One pin links our actuator to the customer's damper lever. Fitters must be able to take it out from either side on site, with pliers and nothing else.

The fork has two cheeks, each 7 mm thick, with a 31 mm gap and 45 mm over their outer faces; both holes are reamed to 20.0 mm. The lever in the gap is 25 mm thick with a 20 mm hole. Taking the fork's middle as datum, everything is symmetrical. The lever swings slowly through some tens of degrees on each stroke. The highest load is 11.4 kN, square to the pin. It's dusty, and nobody will grease it often. 300 a year.

The loose lever makes bending the case to check. Each half of the load, 5.7 kN, acts 12.75 mm from its cheek's middle, so the pin sees 73 N m. On 19.9 mm that is 94 MPa. Shear is only 18 MPa. C45 has ample strength for both.

Wear is another matter, and it rules out a soft, zinc-plated pin. The lever swings on it dry and in dust, at up to 11.4 kN / (25 x 19.9 mm) = 23 MPa, and soon rubs through zinc that is only about 0.01 mm thick; the steel beneath then scores and rusts, and can lock the pin in. So the pin is nitrocarburised and given an oxidised finish, its hard outer layer at least 0.015 mm deep, which resists both wear and rust and still lets the pin slide through by hand. The cross holes are drilled first, while the skin is soft.

It is a plain turned bar, 19.9 mm across, so it slides through the 20.0 mm holes by hand. A forged or turned head would let it out one way only. Instead both ends are alike: a 4 mm cross hole takes a split pin over a 3 mm washer, and pliers are enough for either.

The holes are 27.7 mm from the middle. That is half the fork's 45 mm, 0.2 mm of play, the washer and half the hole. At 66 mm long, the pin keeps 3.3 mm of metal outside each hole, and 1 mm chamfers help it find the lever.

The part in build123d (millimetres):

```python
"""Clevis pin, of C45, nitrocarburised and oxidised after drilling."""

import math
from collections import namedtuple
from build123d import *

Cut = namedtuple("Cut", "kind d depth pitch", defaults=[0, 0])  # drill, flat, ream, bore, tap, sink or lead
Hole = namedtuple("Hole", "at way cuts")  # the mouth, the way into the metal, the cuts from wide to narrow
DRILL_POINT, LEAD_ANGLE = 140, 60  # included angles; an O-ring enters its bore over the second


def drill(d, depth):
    return [Cut("drill", d, depth)]


def polar(radius, angle):
    return radius * math.cos(math.radians(angle)), radius * math.sin(math.radians(angle))


def radial(angle, radius, z, cuts):
    """A hole that points at the axis of a round piece."""
    return Hole((*polar(radius, angle), z), (*polar(-1, angle), 0), cuts)


def stepped(start, *steps, edge=0.5, inside=False):
    """Corners (d, z) of a run of diameters, each given as (d, end); the corners that stand out are chamfered."""
    way, corners = (1 if inside else -1), []
    for k, (d, end) in enumerate(steps):
        drops = [way * (steps[n][0] - d) / 2 if 0 <= n < len(steps) else edge for n in (k - 1, k + 1)]
        first, last = (max(drop, 0) if drop < 1.3 * edge else edge for drop in drops)  # a low step is all chamfer
        for corner in ((d + 2 * way * first, start), (d, start + first), (d, end - last), (d + 2 * way * last, end)):
            if not corners or math.dist(corner, corners[-1]) > 1e-6:
                corners.append(corner)
        start = end
    return corners


def section(outside, bore=None):
    """Half the section of a round piece, to revolve about z."""
    bore = bore or [(0, outside[0][1]), (0, outside[-1][1])]
    return Face(Wire.make_polygon([(d / 2, 0, z) for d, z in outside + bore[::-1]]))


def drillings(holes):
    """What the tools take out of each hole; threads are plain, at the major diameter."""
    solids, cones = [], ("sink", "lead")
    for hole in holes:
        corners, z = [], 0 if hole.cuts[0].kind in cones else -1
        for cut, inner in zip(hole.cuts, [c.d for c in hole.cuts[1:]] + [0]):
            angle = {"sink": 90, "lead": LEAD_ANGLE, "drill": DRILL_POINT}.get(cut.kind)
            corners.append((cut.d, z))
            if cut.kind not in cones:
                z = cut.depth
                corners.append((cut.d, z))
            if angle:
                z += (cut.d - inner) / 2 / math.tan(math.radians(angle / 2))
        outline = Face(Wire.make_polygon([(0, 0, corners[0][1])] + [(d / 2, 0, depth) for d, depth in corners] + [(0, 0, z)]))
        solids.append(Solid.revolve(outline, 360, Axis.Z).moved(Location(Plane(hole.at, z_dir=hole.way)) * Rot(Z=37)))
    return solids


CLEVIS_PIN_D = 20
CLEVIS_W = 45
WASHER_T = 3
WASHER_Y = CLEVIS_W / 2 + 0.2
SPLIT_PIN_HOLE = 4
CLEVIS_PIN_L = 66
SPLIT_PIN_Y = WASHER_Y + WASHER_T + SPLIT_PIN_HOLE / 2
CLEVIS_PIN_OUTSIDE = stepped(-CLEVIS_PIN_L / 2, (CLEVIS_PIN_D - 0.1, CLEVIS_PIN_L / 2), edge=1)
SPLIT_PIN_HOLES = [radial(0, CLEVIS_PIN_D / 2, s * SPLIT_PIN_Y, drill(SPLIT_PIN_HOLE, CLEVIS_PIN_D + 1)) for s in (-1, 1)]

with BuildPart() as pin:
    revolve(section(CLEVIS_PIN_OUTSIDE), axis=Axis.Z)
    add(drillings(SPLIT_PIN_HOLES), mode=Mode.SUBTRACT)

result = pin.part
```
